When a lift's ball nut overruns its lower end, something on the screw must stop it before the mechanism is strained.

The neighbours, along the screw:
- The screw is 25 across.
- Its thrust bearing's inner ring, 34 outside, turns with the screw and gives a face to stand against.
- The nut's flange must be stopped 15.5 from that face.
- A fixed plate with a 38 mm hole surrounds the first 6.35 from the face; the stop turns inside it.

It takes the motor's full push, 35 kN, and must not creep along the screw in normal running. It is fitted once, at assembly. We need 800 a year.

A plain ring between the nut and the bearing ring is enough: the force goes straight through it into the bearing and back to the screw, and the housing never sees it.

Its length is the stop position, 15.5. The bore is 25.06, which slides over the screw and leaves a thin gap for retaining compound, so it stays put in normal running. The outside is 30. That keeps 4 mm from the fixed plate's hole all round and sits wholly on the bearing's inner ring.

The wall is thin, so the material matters. Less the 0.2 chamfers, the end faces have 179 mm², and 35 kN puts 195 MPa on them. Tempered 42CrMo4 takes that without the faces spreading, which would shift the stop. It is turned from bar and blackened, with no threads or set screw that could mark the ball track.

CAD program (build123d, mm):

```python
"""Stop collar."""

import math
from functools import cache
from build123d import *

SHEET = 3.42
PLATE = 4.76
THICK = 6.35
PITCH = {3: 0.5, 4: 0.7, 5: 0.8, 6: 1, 8: 1.25, 10: 1.5, 12: 1.75}  # ISO coarse threads
LEAD_IN = 0.5
RAIL_H = 95
STROKE = 60
TRACK_T = 9.53
ROLLER_D = 35
SADDLE_Z = RAIL_H - SHEET - THICK
LOW_PIN_Z, HIGH_PIN_Z = PLATE + TRACK_T + ROLLER_D / 2, SADDLE_Z - ROLLER_D / 2
LINK_L = 110
LINK_RISE = HIGH_PIN_Z - LOW_PIN_Z
LINK_SPAN = math.sqrt(LINK_L**2 - LINK_RISE**2)
RAIL_RANGE = [-1.5, STROKE + 1.5]  # from one hard stop to the other
NUT_RANGE = [LINK_SPAN - math.sqrt(LINK_L**2 - (LINK_RISE + z) ** 2) for z in RAIL_RANGE]
YOKE_Y = -156
YOKE_T = 30
SCREW_D = 25
BLOCK_Y = -113
BLOCK_T = 43
NUT_FACE = BLOCK_Y + BLOCK_T - YOKE_Y - YOKE_T / 2
NUT_FLANGE = 12
COLLAR_L = NUT_FACE + NUT_RANGE[0] - NUT_FLANGE - BLOCK_T
CUT = Mode.SUBTRACT


def tan(angle):
    return math.tan(math.radians(angle))


def outline(corners):
    """A sketch through corners (x, y) or (x, y, radius)."""
    turn = sum(a[0] * b[1] - a[1] * b[0] for a, b in zip(corners, corners[1:] + corners[:1]))
    with BuildSketch(mode=Mode.PRIVATE) as sketch:
        Polygon(*[c[:2] for c in corners[::1 if turn > 0 else -1]], align=None)
        for x, y, r in (c for c in corners if len(c) > 2 and c[2]):
            fillet(sketch.vertices().sort_by_distance((x, y, 0))[0], r)
    return sketch.sketch


def turned(profile, plane=Plane.XY, mode=Mode.ADD):
    """Revolves corners (diameter, height) about a plane's z axis."""
    revolve(plane * (Plane.XZ * outline([(d / 2, *rest) for d, *rest in profile])), Axis(plane.origin, plane.z_dir), mode=mode)


def bore(holes):
    """Cuts machined holes; threads are plain, at the major diameter."""
    tools = []
    for h in holes:
        wall = [(h.sink, 0), (h.d, (h.sink - h.d) / 2)] if h.sink else [(h.d, 0)]
        wall += [(h.d, h.depth)]
        if h.blind:
            core = {"tap": h.d - (h.pitch or PITCH.get(h.d, 0)), "ream": h.d - 0.5, "drill": h.d}[h.kind]
            wall += [(core, h.depth), (core, h.blind)] * (h.kind != "drill") + [(0, h.blind + core / 2 / tan(59))]
        else:
            wall += [(0, h.depth)]
        section = Plane.XZ * outline([(0, 0)] + [(d / 2, z) for d, z in wall])
        tools.append(Plane(h.at, z_dir=h.way) * Solid.revolve(section.face(), 360, Axis.Z))
    if tools:
        add(tools, mode=CUT)


def stepped(*steps, lead=LEAD_IN):
    """Corners of a turned outside from steps (diameter, from, to), chamfered at both ends; a negative lead gives a bore."""
    (d0, z0), *middle, (d1, z1) = [c for d, start, end in steps for c in ((d, start), (d, end))]
    return [(d0 - 2 * lead, z0), (d0, z0 + abs(lead)), *middle, (d1, z1 - abs(lead)), (d1 - 2 * lead, z1)]


def sleeve(outside, inside=None, holes=(), grooves=()):
    """A turned piece from its outside, its bore, its drilled holes and its grooves (diameter, from, to)."""
    with BuildPart() as piece:
        turned(outside + (inside[::-1] if inside else [(0, outside[-1][1]), (0, outside[0][1])]))
        for d, start, end in grooves:
            turned([(d, start), (d + 10, start), (d + 10, end), (d, end)], mode=CUT)
        bore(holes)
    return piece.part


COLLAR_SHAPE = stepped((30, 0, COLLAR_L), lead=0.2), stepped((SCREW_D + 0.06, 0, COLLAR_L), lead=-0.2)


@cache
def make_stop_collar():
    return sleeve(*COLLAR_SHAPE)


result = make_stop_collar()
```
